A light tool frame at the end of a robot arm consists of a plate and a ring, held 44 mm apart by four of these parts on a 170 mm circle. An M5 screw holds each end: 10 mm of its thread comes through the plate, 11 mm through the ring. On the ring's side a collar begins 9 mm inward of the part's axis, and the rim lies 8 mm outward. The frame carries tools of up to 5 kg, which with acceleration push sideways with about 150 N in all. Oil mist and bare hands reach it. At four to a robot, 2,400 are needed a year.

Four short columns with a thread in each end are the simplest way to hold two discs apart and still reach between them. I part them from 10 mm bright bar, so the outside needs only a chamfer at each end. That size leaves 4 mm to the ring's collar and 3 mm to its rim.

Each post takes about 38 N sideways. Bent in an S between the discs, it sees 38 x 22 = 840 N mm, or 9 MPa at the tapped section, so the diameter is set by room round the thread and not by load.

Both ends are tapped M5, 13 mm deep, which is enough for the 11 mm screw end and leaves solid metal in the middle. The 44 mm length must be equal on all four, or the ring sits crooked. Stainless 303 cuts cleanly, and needs no coating against oil mist and hands.

CAD program (FreeCAD, mm):

```python
"""Tool post."""

import FreeCAD as App
import Part
from FreeCAD import Vector

LEAD = 0.5  # lead-in chamfer
PITCH = {5: 0.8}
POST_L = 44


def tap_drill(d, depth):
    """Diameter and full depth of the hole under a thread."""
    return round(d - PITCH[d] + 0.01, 1), depth + 2 * PITCH[d]


def spin(line):
    """A solid turned about z from its half profile (radius, z)."""
    points = [Vector(r, 0, z) for r, z in line]
    face = Part.Face(Part.makePolygon(points + points[:1]))
    return face.revolve(Vector(0, 0, 0), Vector(0, 0, 1), 360)


def tapped(level, d, depth, way):
    """The tool for a tapped hole. way: 1 with its mouth up, -1 with its mouth down."""
    r = d / 2
    drill, deep = tap_drill(d, depth)
    half = [(0, 0), (r, 0), (r, -depth), (drill / 2, -depth), (drill / 2, -deep), (0, -deep - 0.182 * drill)]
    return spin([(u, level + way * v) for u, v in half])


r = 10 / 2
post = spin([(0, 0), (r - LEAD, 0), (r, LEAD), (r, POST_L - LEAD), (r - LEAD, POST_L), (0, POST_L)])

result = post.cut(tapped(POST_L, 5, 13, 1)).cut(tapped(0, 5, 13, -1))
Part.show(result)
```
